A vacuum reversing valve stands beside its blower, clamped to the pipes at one side. Its free end needs a support from the steel deck.

Datum: deck surface under the valve's foot, z up.

- Below: 12 mm steel deck, welded joint.
- Above: a steel seat, 80 mm (x) by 140 mm (y) and 8 mm thick, underside at z 391, welded on. The valve on it is 168 mm high, so its top is at z 567.
- Two M10 screws go up through the seat at y ±55. Their heads are 16 mm across and must stay reachable from below.
- Load: valve and pipes, 25 kg; somebody may lean on the valve's top with 500 N.
- Dusty hall, painted frame.
- 40 a year.

Twenty-five kilograms is nothing for a steel post; the sideways push decides. It comes at the valve's top, so at the deck it makes 500 x 0.567 = 284 N m. A 60 x 80 x 4 mm tube with its rounded corners has 18,700 mm³ in its weaker direction, so it sees 15 MPa.

The section is bounded by the seat. Its 80 mm side lies along y and ends 40 mm from the middle. The screw heads begin at 47 mm, which leaves 7 mm between head and tube. Across x, 60 mm leaves a 10 mm ledge each side for the weld.

The post is S235 tube sawn square to 391 mm. Deck and seat close both ends, so a 5 mm hole halfway up lets air escape while the last weld is made.

CAD program (CadQuery, mm):

```python
"""Valve post, z up. The origin is at half its height, 195.5 above the deck."""

import cadquery as cq

SKID_TUBE = (120, 120, 8)
SKID_Z = 203
DECK = 12
DECK_TOP = SKID_Z + SKID_TUBE[1] / 2 + DECK
BEARER = (60, 80, 4)
SOLE = (100, 250, 8)
VALVE_AT = (-745, 450, 758)
VALVE_SIZE = (540, 160, 168)

VALVE_POST_Z = DECK_TOP, VALVE_AT[2] - VALVE_SIZE[2] / 2 - SOLE[2]
length = VALVE_POST_Z[1] - VALVE_POST_Z[0]

width, height, wall = BEARER
bore = (
    cq.Workplane("XY")
    .box(width - 2 * wall, height - 2 * wall, length)
    .edges("|Z")
    .fillet(wall)
)
vent = cq.Workplane("XZ", origin=(0, -height / 2, 0)).circle(5 / 2).extrude(-wall)  # for welding

result = (
    cq.Workplane("XY")
    .box(width, height, length)
    .edges("|Z")
    .fillet(2 * wall)
    .cut(bore)
    .cut(vent)
)
```
